- Carries a belt pulley's torque forward to a hollow reducer that rolls a robot's forearm. Cables pass through its middle in a fixed tube, 26 mm across.
- Datum: the end face of the reducer's input.
- Reducer input: 42 mm spigot, 29 mm bore, six M3 threads on a 35.5 mm circle.
- Pulley: 52 mm bore, 12.5 mm wide, starting 162.5 mm from the datum, with a 4 mm key 10 mm long.
- Ball bearing: 50 mm bore, 7 mm wide, from 176 to 183 mm.
- A fixed guard of 60 mm bore surrounds the tube up to the pulley.
- Load: 5.7 N m at peak, 3,330 rpm.
- 150 a year.

Everything here shares one axis at 3,330 rpm, so I turn the part from bar. Aluminium keeps the inertia low, and the 7075 grade is strong enough for the thin wall under the key.

From the reducer back, the outside steps down from 56 to 52 to 50 mm. The first step locates the pulley, the second the bearing, and both go on from the rear. The 56 mm length clears the guard by 2 mm all round.

The bore is 43 mm, because the M3 heads reach out to 41 mm and must go in from behind. They clamp a 5 mm web, and a recess 1.5 mm deep centres the tube on the reducer's spigot.

The keyway is 2.5 mm deep and leaves 2 mm of wall. At peak the key presses its side with about 15 MPa.

CAD program (CadQuery, mm):

```python
"""Drive tube."""

import cadquery as cq

CLEAR = {3: 3.4, 4: 4.5, 5: 5.5, 6: 6.6, 8: 9, 10: 11, 12: 13.5, 16: 18}
PILOT_PLAY = 0.04  # of a spigot in its bore; half of it comes off the pulley's seat
PRESS = 0.015  # on the ball bearing's seat: k6

# strain wave reducer, hollow unit 25, 80 to 1, 63 N m
J4_REDUCER_END, J4_REDUCER_HUB, J4_REDUCER_BORE = 33.5, 42, 29
J4_REDUCER_IN_CIRCLE, J4_REDUCER_IN_SCREW = 35.5, 3
GEAR_SPIGOT = 1.5  # hubs and wheels sit so deep on a reducer's input
PULLEY_WIDTH = 12.5
ELBOW_X = (-90, 120)
J4_PULLEY_X = -76
QUILL_KEY = 4
QUILL_KEY_L = 10
QUILL_KEY_DEPTH = 2.5
QUILL, QUILL_BORE, QUILL_WAIST, QUILL_WEB, J4_BEARING = 52, 43, 56, 5, (50, 65, 7)  # the drive tube and its bearing 6810
J4_BEARING_X = ELBOW_X[0] - 6.5

QUILL_X = ELBOW_X[1] - J4_REDUCER_END
QUILL_SHOULDER = QUILL_X - J4_PULLEY_X
QUILL_LENGTH = QUILL_X - J4_BEARING_X
QUILL_R = (QUILL - PILOT_PLAY / 2) / 2
QUILL_END = (J4_BEARING[0] + PRESS) / 2
QUILL_PROFILE = [
    (J4_REDUCER_HUB / 2, -GEAR_SPIGOT),
    (QUILL_WAIST / 2, -GEAR_SPIGOT),
    (QUILL_WAIST / 2, QUILL_SHOULDER),
    (QUILL_R, QUILL_SHOULDER),
    (QUILL_R, QUILL_LENGTH - J4_BEARING[2]),
    (QUILL_END, QUILL_LENGTH - J4_BEARING[2]),
    (QUILL_END, QUILL_LENGTH - 1),
    (QUILL_END - 0.5, QUILL_LENGTH),
    (QUILL_BORE / 2, QUILL_LENGTH),
    (QUILL_BORE / 2, QUILL_WEB),
    (J4_REDUCER_BORE / 2, QUILL_WEB),
    (J4_REDUCER_BORE / 2, 0),
    (J4_REDUCER_HUB / 2, 0),
]

quill_holes = (
    cq.Workplane("XY")
    .polarArray(J4_REDUCER_IN_CIRCLE / 2, 0, 360, 6)
    .circle(CLEAR[J4_REDUCER_IN_SCREW] / 2)
    .extrude(QUILL_WEB)
)
quill_keyway = (
    cq.Workplane("XZ", origin=(0, -QUILL / 2, QUILL_SHOULDER + PULLEY_WIDTH / 2))
    .slot2D(QUILL_KEY_L, QUILL_KEY, 90)
    .extrude(-QUILL_KEY_DEPTH)
)

result = (
    cq.Workplane("XZ")
    .polyline(QUILL_PROFILE)
    .close()
    .revolve(360, (0, 0, 0), (0, 1, 0))
    .cut(quill_holes)
    .cut(quill_keyway)
)
```
